- Connects a turning pivot ring to a bridge that slides sideways through it.
- Datum: pivot axis at the ring's top face, z up, y along the bridge.
- Ring: 10 mm bore, M3 threads at four corners of a 16 mm circle. Only the inner ring (28 across) may be touched.
- Rail block: 45.4 long, 27 high, 13 thick; mounting face at x 0, centre at y −10, z 18, M3 threads 20 × 20 apart.
- Lead screw: 6.35 mm, along y at x 6.5, z 18. Its nut has an M10 × 1 thread 12 long.
- Two lock rollers on M3 studs at x −20.7: seat at z 8.7 for y −18, at z 4.5 for y 18. Each takes 276 N.
- The bridge's channel surrounds the upright from x −13 to 15, roof at z 32. Its walls reach out to x ±17.5 and end at z 11, above the disc.
- Beside the disc: the saddle swings 20° each way past a fixed air pipe, 7 mm thick, which stands at x 32.5, y 8.5 when the pivot is at rest. At the end of the stroke the bridge's motor housing comes to y 27.3 and reaches below the disc.
- Screws into ring and rail block: M3 button heads (ISO 7380), 5.7 across and 1.65 high.
- Overturning moment 26 N m; screw force up to 250 N.
- Yearly need: two.

The saddle has to keep rail block, nut and rollers in fixed places about one axis. Milled from a single piece of 6061, it has no joints that could shift.

A 4 mm disc lies over the ring, raised 0.5 mm so that it touches only inside 23 mm. A 9.96 mm spigot centres it in the bore. The four M3 screws share the moment as 26,000 / (4 × 5.66) = 1,150 N each, within what an M3 screw of class 8.8 holds.

The upright is 13 mm thick and stops 0.5 mm under the channel's roof. Four screws pass through it into the rail block, which also stands on the disc. The nut's thread is cut into the same upright, so the screw pulls close to the rail.

One roller sits on a 4.2 mm boss, the other on the disc. Two of the ring's screws go down deep counterbores through the upright.

The model, in FreeCAD:

```python
"""Pivot saddle."""

import math
import FreeCAD as App
import Part
from FreeCAD import Vector

BOTH = (-1, 1)
DRILL_POINT = 140
LEAD_IN = 0.3

# Threads: diameter, pitch, tap drill
M3 = (3, 0.5, 2.5)
M10_FINE = (10, 1, 9)
CLEAR = {M3: 3.4}


def pitch_circle(d, count, start=0):
    angles = [math.radians(start + 360 * k / count) for k in range(count)]
    return [(d / 2 * math.cos(a), d / 2 * math.sin(a)) for a in angles]


FOLLOWER_AT = (-20.7, 18)
RING_Z = 85
RING_H = 8
RING_BORE = 10
RING_SHOULDERS = (23, 30)
HUB_SCREWS = pitch_circle(16, 4, 45)
RING_RELIEF = 0.5
SCREW_X = 6.5
SCREW_Z = 111
CHANNEL_X = (-13, 15)
CHANNEL_TOP = 14
RAIL12 = dict(block=(45.4, 27, 13), holes=(20, 20))  # size 12 profile rail
DISC_Z, DISC_R, DISC_X, DISC_HALF = RING_Z + RING_H, 33.5, 20, 26
SADDLE_AXIS = SCREW_Z - DISC_Z
DISC_TOP, SADDLE_SPIGOT, HUB_GRIP = SADDLE_AXIS - RAIL12["block"][1] / 2, (RING_BORE - 0.04, 4), 2.5
BLOCK_Y = -10  # the rail block stands off the axis, which shifts the bridge's stroke, so that the vacuum ejector on one of its legs clears the rail under the pivot
UPRIGHT_X, UPRIGHT_Y, UPRIGHT_TOP = (CHANNEL_X[0] + RAIL12["block"][2], 13), (-25, 10), SADDLE_AXIS + CHANNEL_TOP - 0.5
NUT_THREAD = 12
FOLLOWER_BOSS = (7, 4.2)  # lifts one roller to the higher of the lock's two fingers, which press on the rollers
FOLLOWERS = [(FOLLOWER_AT[0], s * FOLLOWER_AT[1], DISC_TOP + rise) for s, rise in zip(BOTH, (FOLLOWER_BOSS[1], 0))]
BLOCK_SCREWS = [(BLOCK_Y + i * RAIL12["holes"][0] / 2, j * RAIL12["holes"][1] / 2) for i in BOTH for j in BOTH]


def turn(points):
    """Revolves a run of (radius, z) about z, closed along the axis."""
    points = points + [(0, points[-1][1]), (0, points[0][1])]
    corners = [Vector(r, 0, z) for r, z in points]
    face = Part.Face(Part.makePolygon(corners + corners[:1]))
    return face.revolve(Vector(0, 0, 0), Vector(0, 0, 1), 360)


def bar(x, y, z):
    """A box; each way is (from, to)."""
    return Part.makeBox(x[1] - x[0], y[1] - y[0], z[1] - z[0], Vector(x[0], y[0], z[0]))


def rod(d, length, at, way):
    return Part.makeCylinder(d / 2, length, Vector(*at), Vector(*way))


DOWN = (0, 0, -1)

disc = Part.makeCylinder(DISC_R, DISC_TOP - RING_RELIEF, Vector(0, 0, RING_RELIEF))
disc = disc.common(bar((DISC_X - 2 * DISC_R, DISC_X), (-DISC_HALF, DISC_HALF), (RING_RELIEF, DISC_TOP)))
r, length = SADDLE_SPIGOT[0] / 2, SADDLE_SPIGOT[1]
spigot = turn([(r - LEAD_IN, -length), (r, LEAD_IN - length), (r, 0), (RING_SHOULDERS[0] / 2, 0), (RING_SHOULDERS[0] / 2, RING_RELIEF)])
upright = bar(UPRIGHT_X, UPRIGHT_Y, (DISC_TOP, UPRIGHT_TOP))
boss = rod(*FOLLOWER_BOSS, FOLLOWERS[0], DOWN)
saddle = disc.multiFuse([spigot, upright, boss]).removeSplitter()

holes = []

# Ring screws, counterbored
for x, y in HUB_SCREWS:
    top = UPRIGHT_TOP if x > 0 else DISC_TOP
    holes.append(rod(CLEAR[M3], top, (x, y, top), DOWN))
    holes.append(rod(6, top - HUB_GRIP, (x, y, top), DOWN))

# Lock roller
for place in FOLLOWERS:
    holes.append(rod(M3[0], place[2], place, DOWN))

# Block screws
for y, z in BLOCK_SCREWS:
    holes.append(rod(CLEAR[M3], UPRIGHT_X[1] - UPRIGHT_X[0], (UPRIGHT_X[1], y, SADDLE_AXIS + z), (-1, 0, 0)))

# Lead screw way
mouth = (SCREW_X, UPRIGHT_Y[0], SADDLE_AXIS)
holes.append(rod(7.5, UPRIGHT_Y[1] - UPRIGHT_Y[0], mouth, (0, 1, 0)))

# Nut: the thread ends before the hole does
core = M10_FINE[2] / 2
depth = NUT_THREAD + 3
tapped = NUT_THREAD + 1.5
nut = turn([
    (M10_FINE[0] / 2, 0),
    (M10_FINE[0] / 2, -tapped),
    (core, -tapped),
    (core, -depth),
    (0, -depth - core / math.tan(math.radians(DRILL_POINT / 2))),
][:4])
point = Part.makeCone(core, 0, core / math.tan(math.radians(DRILL_POINT / 2)),
                      Vector(SCREW_X, UPRIGHT_Y[0] + depth, SADDLE_AXIS), Vector(0, 1, 0))
nut.Placement = App.Placement(Vector(*mouth), App.Rotation(Vector(1, 0, 0), 90))
holes += [nut, point]

for hole in holes:
    saddle = saddle.cut(hole)

result = saddle
Part.show(result)
```
